- Insulates one side of a motor coil from the steel tooth it is wound on, and from the next coil, which may belong to another phase.
- Datum: motor axis, x along the tooth.
- Space for liner and coil side: tooth flank at y = 1.9 mm, tip at x = 14.2, yoke at x = 21.3, and the plane at 15° to the tooth, where the next tooth's space begins.
- Steel stack: 75 mm long. At each end a plastic saddle continues the flank straight for 2.5 mm.
- The wire is wound from the open side, so the liner must be open then and closed afterwards.
- Supply 240 V three-phase; winding up to 130 °C.
- Every 0.1 mm of thickness costs copper.
- 120,000 a year.

PET film of 0.15 mm takes little room from the copper and suits 130 °C, though with nothing in hand. It is cut flat on a steel-rule die and folded hot.

The film lines tip, tooth flank and yoke. Its two free edges stand open while the coil is wound. They are then laid over it along the 15° plane and lap by 2 mm near the tip. The coil side is thus wrapped all round, and with the next tooth's liner at least two layers, 0.3 mm, lie between neighbouring phases. A simple U-shaped liner would leave enamel against enamel there.

The length is 80 mm, 2.5 mm past the steel at each end. That uses the whole straight part of the saddles and keeps the wire away from the stack's sharp corners. The folds have an inner radius of 0.15 mm, so the film lies close in the slot's corners.

CAD program (build123d, mm):

```python
"""Slot liner."""

from math import cos, radians, tan
from build123d import *

ROWS = 3
ROW_L = 25
TEETH = 12
STACK_L = ROWS * ROW_L
TOOTH_PITCH = 360 / TEETH
TOOTH_W = 3.8
TIP_X = 14.2
YOKE_X = 21.3
LINER_T, LINER_R, LINER_OUT, LINER_LAP, LINER_PLAY = 0.15, 0.15, 2.5, 2, 0.02  # OUT: past each end of the stack; LAP: of its two edges
LINER_L = STACK_L + 2 * LINER_OUT
COIL_X = (14.4, 21.1)


def seam_y(x, gap):
    """The line that runs at that gap from the plane between two segments."""
    half = radians(TOOTH_PITCH / 2)
    return x * tan(half) - gap / cos(half)


def liner_path():
    """The middle of the film: it lines tip, tooth and yoke, and its two edges lap over the coil, toward the next phase."""
    tip, yoke, flank = TIP_X + LINER_T / 2, YOKE_X - LINER_T / 2, (TOOTH_W + LINER_T) / 2
    over, under = LINER_PLAY + LINER_T / 2, 2 * LINER_PLAY + 1.5 * LINER_T
    lap, edge = COIL_X[0] + LINER_LAP, COIL_X[0]
    return [(lap, seam_y(lap, under)), (tip, seam_y(tip, under)), (tip, flank), (yoke, flank), (yoke, seam_y(yoke, over)), (edge, seam_y(edge, over))]


with BuildPart() as liner:
    with BuildSketch():
        with BuildLine():
            FilletPolyline(*liner_path(), radius=LINER_R + LINER_T / 2)
        trace(line_width=LINER_T)
    extrude(amount=LINER_L / 2, both=True)

result = liner.part
```
